- Closes one end of the weight pocket on a pool cleaner and keeps water off the steel inside.
- Datum: the head's middle plane y = 0, floor z = 0, foot's centre x = 0.
- Seat: a ledge 0.9 mm wide at y 21, in an ASA recess that is open at y 24. The recess's outline at y = 0 has the corners (x, z; radius) 114, 48; 2.2 - 121.5, 10.2; 15 - 148, 10.2; 5.5 - 143, 38.5; 6, and it widens by 1 degree outward.
- Steel weight: a boss reaches y 22.8, 2.2 mm inside that outline. Epoxy takes the weight's knocks.
- It is seen from the side, and brushes pool walls.
- Never opened again. Chlorine and sun.
- 30,000 a year of this hand.

The cap is never opened, so I weld it, and that fixes the material: ASA, like its seat. It is injection moulded in a plain two-plate mould.

Its edge follows the recess's 1 degree slope with 0.1 mm of play, so it drops in and centres itself. The rim is 2.3 mm wide. Where it meets the 0.9 mm ledge it carries a ridge 0.5 mm wide and 0.4 mm high, which melts first under ultrasound and runs into a closed seam.

Inside the rim the cap is hollow to y 23, which leaves a 2 mm wall and clears the weight's boss by 0.2 mm. The outer face stands 1 mm proud of the recess with a bevel all round, so a wall slides past it. On the lower bevel a land 2.5 mm wide takes the gate, and the scar stays out of the fit.

The model, in CadQuery:

```python
"""Weight cap far."""

import math
import cadquery as cq

DRAFT = math.tan(math.radians(1))
CHAMBER = [(114, 48, 2.2), (121.5, 10.2, 15), (148, 10.2, 5.5), (143, 38.5, 6)]
CHAMBER_HALF = 24
CAP_CROWN = 1
CAP_SEAT, CAP_LEDGE, CAP_WALL, CAP_PLAY = 21, 0.9, 2, 0.1
CAP_BOTTOM = CHAMBER[2][1] + CAP_PLAY - CHAMBER_HALF * DRAFT
CAP_GATE_X, CAP_GATE_W = 139.5, 2.5  # a land on the cap's lower bevel takes the gate, so that its scar stays out of the rebate
WELD_RIDGE_W, WELD_RIDGE_H = 0.6, 0.4  # the energy director of an ultrasonic weld, drawn as moulded; its width is set 0.1 inside the rim, and is 0.5 at the rim's face


def outline(corners, y, inset=0.0):
    """A closed wire in XZ at y through anticlockwise (x, z, radius) corners, moved in by inset."""
    points = [cq.Vector(*c[:2]) for c in corners]
    arcs = []
    for k, corner in enumerate(corners):
        a = (points[k] - points[k - 1]).normalized()
        b = (points[(k + 1) % len(points)] - points[k]).normalized()
        turn = math.atan2(a.cross(b).z, a.dot(b))
        inward = cq.Vector(-a.y - b.y, a.x + b.x).normalized()
        at = points[k] + inward * (inset / math.cos(turn / 2))
        radius = max(corner[2] - inset, 0.3)
        reach, rise = radius * math.tan(turn / 2), radius * (1 / math.cos(turn / 2) - 1)
        arcs.append((at - a * reach, at + inward * rise, at + b * reach))
    start, middle, end = arcs[0]
    section = cq.Workplane("XZ", origin=(0, y, 0)).moveTo(start.x, start.y).threePointArc(middle, end)
    for start, middle, end in arcs[1:]:
        section = section.lineTo(start.x, start.y).threePointArc(middle, end)
    return section.close().val()


def across(corners, rows):
    """A side-view outline carried across the robot through (y, inset) rows."""
    return cq.Workplane(obj=cq.Solid.makeLoft([outline(corners, y, inset) for y, inset in rows], True))


def weld_ridge(corners, inset, y, way):
    """An energy director that stands on the face at y and points along way."""
    rows = [(y - way * 0.1, WELD_RIDGE_W / 2), (y + way * WELD_RIDGE_H, 0.04)]
    outer, inner = (across(corners, [(at, inset + side * half) for at, half in rows]) for side in (-1, 1))
    return outer.cut(inner)


edge, face = CHAMBER_HALF, CHAMBER_HALF + CAP_CROWN
gate = (
    cq.Workplane("XY", origin=(CAP_GATE_X, edge, CAP_BOTTOM))
    .box(CAP_GATE_W, CAP_CROWN, CAP_WALL, centered=(True, False, False))
)
cap = (
    across(CHAMBER, [(CAP_SEAT, CAP_PLAY - CAP_SEAT * DRAFT), (edge, CAP_PLAY - edge * DRAFT), (face, 1.2)])
    .union(gate)
    .cut(across(CHAMBER, [(CAP_SEAT - 1, CAP_WALL), (face - CAP_WALL, CAP_WALL + 0.2)]))
    .union(weld_ridge(CHAMBER, (CAP_PLAY + CAP_LEDGE) / 2 - CAP_SEAT * DRAFT, CAP_SEAT, -1))
)

result = cap
```
